This is the lower body of a robot's mist unit. It carries a full tank, 180 N on its rim for hours on end, and encloses the atomisers and a 50 m³/h blower that draws its air from inside.

Datum: the middle of the rim's plane; x across, y rearward, depths downward.
- Tank above: 354 square, with 20 mm chamfers at its upright corners.
- Steel deck at 161, with M5 nuts at (±60, ±80).
- Basin on M5 spacers at (±125, ±105), whose feet stand at 130. Its blower hangs down to 111.
- 16 mm pipes pass at (±96, 56), a cable with its plug at (-100, 137).
- Front face: a 136 × 94 label plate, centred at 55, and in its middle a potentiometer with a 7 mm bush and a locating lug 10 to the side.

It gets knocked and wiped with disinfectant. 500 a year.

Feet, ribs, recess and air slots in one piece call for injection moulding, in ABS for stiffness and knocks. Walls are 3 mm with 0.6 degrees of draft.

The floor lies at 130 inside and 133 outside. Five hollow feet span the 28 mm to the deck, so air can enter from below through fourteen 44 × 5 slots: 30 cm², or 4.6 m/s at full flow. The centre foot has no screw; it takes the mould's gate, which a 6 mm drill removes.

The load comes down the walls, far outside the feet. Pairs of ribs, 20 apart, therefore run over each row of feet from wall to wall, both ways. They are 14 and 15 high, below the blower, and 2 thick to limit sink marks. Their lasting stress is the point to test. Inside corners are rounded between the walls, at the feet and along the ribs' roots. The upright corners where ribs meet the walls, the feet and each other are drawn sharp, and can start cracks in ABS under lasting load: they need a radius of 0.75 mm before the mould is cut.

The label's recess is 1 deep, which needs a slide in the mould.

The model, in build123d:

```python
"""Fogger housing."""

import functools
import math
from build123d import *

DECK_Z = 342
CLEAR = {3: 3.4, 4: 4.5, 5: 5.5, 6: 6.6}  # clearance holes
FOGGER = 354
SEAM_Z = 503
HOUSING_H = 133
TANK_H = 218
EDGE_R, CHAMFER, DRAFT, SEAM = 24, 20, 0.6, 0.8
WALL = 3
FEET, FOOT_D, GATE_POCKET, RIB_T, RIB_H, RIB_PITCH = (120, 160), 32, (10, 0.8), 2, 16, 20
SPRUE_HOLE, INSIDE_R, ROOT_R = 6, WALL / 2, WALL / 4  # the sprue is drilled out; radii between walls and at the ribs' roots
CONTROL = (136, 94)
CONTROL_Z = -55
CONTROL_R = 4
RECESS = 1
POT_HOLES = [(0, 7.4), (10, 2.8)]  # x, diameter: its bush, and the lug that keeps it from turning
FOOT_Z = DECK_Z - SEAM_Z
SPACERS = (250, 210)
LEAD_AT = (-100, 137)
DRAIN_AT = (96, 56)
DRAIN_D = 16
SLOPE = math.tan(math.radians(DRAFT))
UP = (Align.CENTER, Align.CENTER, Align.MIN)
CUT = Mode.SUBTRACT


def corners(w, h, x=0, y=0):
    return [(x + i * w / 2, y + j * h / 2) for j in (-1, 1) for i in (1, -1)]


def on_front(z):
    """The plane of the fogger's drafted front wall at height z."""
    return Plane((0, -FOGGER / 2 + abs(z) * SLOPE, z), x_dir=(1, 0, 0), z_dir=(0, -1, math.copysign(SLOPE, z)))


def pair(x, y=0):
    return [(x, y), (-x, y)]


def holes(d, spots, plane=Plane.XY, depth=2000, align=Align.CENTER):
    """Round holes square to the plane, in the part being built."""
    with Locations(*[plane.location * Pos(*p) for p in spots]):
        Cylinder(d / 2, depth, align=align, mode=CUT)


def rounded(w, h, r, x=0, y=0, plane=Plane.XY):
    with BuildSketch(plane, mode=Mode.PRIVATE) as outline:
        with Locations((x, y)):
            RectangleRounded(w, h, r)
    return outline.sketch


def drafted(d, at, z0, z1, mode=Mode.ADD, taper=1):
    """A round boss or core of diameter d at z0 that narrows (taper -1: widens) toward z1."""
    far = d / 2 - taper * abs(z1 - z0) * SLOPE
    with Locations((*at, min(z0, z1))):
        Cone(*((d / 2, far) if z1 > z0 else (far, d / 2)), abs(z1 - z0), align=UP, mode=mode)


@functools.cache
def fogger_body(way, inset=0.0):
    """The outside of the housing (way -1) or the tank (way 1), or what lies inset within it."""
    side, height = FOGGER - 2 * inset, (TANK_H if way > 0 else HOUSING_H) - inset
    with BuildPart() as part:
        with BuildSketch():
            Rectangle(side, side)
        with BuildSketch(Plane.XY.offset(way * height)):
            Rectangle(side - 2 * height * SLOPE, side - 2 * height * SLOPE)
        loft(ruled=True)
        fillet(part.edges().filter_by(Axis.X).group_by(Axis.Z)[-1 if way > 0 else 0], EDGE_R - inset)
        flanks = part.faces().sort_by(Axis.X)
        chamfer([e for f in (flanks[0], flanks[-1]) for e in f.edges() if abs(e.center().Z) > 1], CHAMFER - inset * (2 - math.sqrt(2)))
    return part.part


def rib_section(height, plane):
    """A drafted rib that stands on the plane's x axis, with rounded roots."""
    with BuildSketch(plane, mode=Mode.PRIVATE) as section:
        side = [(RIB_T, -1), (RIB_T, 0), (RIB_T / 2, 0), (RIB_T / 2 - height * SLOPE, height)]
        Polygon(*side, *[(-u, v) for u, v in side[::-1]], align=None)
        fillet(section.vertices().filter_by_position(Axis.Y, 0, 0).sort_by(Axis.X)[1:3], ROOT_R)
    return section.sketch


def rings(part, z):
    """The part's circular edges at height z."""
    return part.edges().filter_by(GeomType.CIRCLE).filter_by(lambda e: e.is_closed).filter_by_position(Axis.Z, z - 0.01, z + 0.01)


def make_moulded_housing():
    floor = WALL - HOUSING_H
    with BuildPart() as part:
        add(fogger_body(-1))
        chamfer(part.faces().sort_by(Axis.Z)[-1].edges(), SEAM)
        with BuildPart(mode=CUT) as room:
            add(fogger_body(-1, WALL))
            fillet([e for e in room.edges() if e.center().Z < -1 and abs(e.center().X) > FOGGER / 4], 2 * INSIDE_R)  # both edges of each chamfer
        for at in [*corners(*FEET), (0, 0)]:
            drafted(FOOT_D, at, floor - 1, FOOT_Z, taper=3)
            if at != (0, 0):
                drafted(FOOT_D - 0.6, at, floor - 1, floor + RIB_H)  # carries the ribs past the foot
        fillet([e for z in (-HOUSING_H, floor) for e in rings(part, z)], INSIDE_R)
        with BuildPart(mode=Mode.PRIVATE) as ribs:
            for s, u in corners(2, RIB_PITCH):
                extrude(rib_section(RIB_H - 1, Plane.YZ.shift_origin((0, s * FEET[1] / 2 + u, floor))), FOGGER / 2, both=True)
                extrude(rib_section(RIB_H - 2, Plane.XZ.shift_origin((s * FEET[0] / 2 + u, 0, floor))), FOGGER / 2, both=True)
            add(fogger_body(-1, WALL / 2), mode=Mode.INTERSECT)
        add(ribs.part)
        for at in [*corners(*FEET), (0, 0)]:
            drafted(FOOT_D - 2 * WALL + 1, at, floor + RIB_H, FOOT_Z + WALL, CUT, 3)
        fillet(rings(part, FOOT_Z + WALL), INSIDE_R)
        drafted(GATE_POCKET[0], (0, 0), FOOT_Z, FOOT_Z + GATE_POCKET[1], CUT, 10)  # keeps the drill's burr off the deck
        holes(CLEAR[5], corners(*FEET) + corners(*SPACERS))
        holes(DRAIN_D + 3, pair(*DRAIN_AT))
        with BuildSketch(Plane.XY.offset(floor)):  # air inlet
            with Locations((0, 42), (0, -120)), GridLocations(12, 0, 7, 1):
                SlotOverall(44, 5, rotation=90)
            with Locations(LEAD_AT):
                Circle(13)
        extrude(amount=-WALL, mode=CUT)
        extrude(rounded(CONTROL[0] + 0.6, CONTROL[1] + 0.6, CONTROL_R + 0.3, plane=on_front(CONTROL_Z)), -RECESS, mode=CUT)
        for x, d in POT_HOLES:
            holes(d, [(x, 0)], on_front(CONTROL_Z), 4 * WALL)
    return part.part


with BuildPart() as part:
    add(make_moulded_housing())
    holes(SPRUE_HOLE, [(0, 0)])

result = part.part
```
